Keep a 20 x 47 x 14 ball bearing from leaving its seat in a motor's front casting. Taking the bearing's rear face as datum, its outer ring offers a flat land from 40 to 47 mm diameter; inside that are a shield and a turning shaft shoulder of 28 mm. The casting's hub ends 0.2 mm below the datum and has four M4 threads on a 59 mm circle, 90 degrees apart. The casting leaves 82 mm across, and the windings begin 7 mm behind the datum, screw heads included. A 10 g shock on the 1.6 kg rotor pushes rearward with about 160 N. The motor runs warm and dry, and 4,000 a year are built.

The bearing stands 0.2 mm proud of its hub, so a flat plate screwed down over it bends slightly and keeps pressing as parts settle. That calls for spring steel. A flat ring needs no tool: it is laser-cut from hard strip, tumbled to take off the edge, and blackened.

The 41 mm bore covers 3 mm of the outer ring all round and stays off the shield and the shaft. The outside is 72 mm, which leaves metal beyond the four 4.5 mm screw holes and clears the casting's 82 mm opening.

At 2 mm thick, with 4 mm screw heads on top, it ends 6 mm behind the bearing, 1 mm short of the windings' limit. The actual nip force should be measured on first samples.

The model, in FreeCAD:

```python
"""Bearing plate."""

import math
import FreeCAD as App
import Part
from FreeCAD import Vector

M4_CLEAR = 4.5
PLATE_OD = 72
PLATE_ID = 41
PLATE_T = 2
PLATE_CIRCLE = 59


def polar(radius, angle):
    return radius * math.cos(math.radians(angle)), radius * math.sin(math.radians(angle))


def on_circle(diameter, angles):
    return [polar(diameter / 2, a) for a in angles]


DIAGONALS = (45, 135, 225, 315)
PLATE_HOLES = on_circle(PLATE_CIRCLE, DIAGONALS)

plate = Part.makeCylinder(PLATE_OD / 2, PLATE_T)
plate = plate.cut(Part.makeCylinder(PLATE_ID / 2, PLATE_T))
for x, y in PLATE_HOLES:
    plate = plate.cut(Part.makeCylinder(M4_CLEAR / 2, PLATE_T, Vector(x, y, 0)))

result = plate
Part.show(result)
```
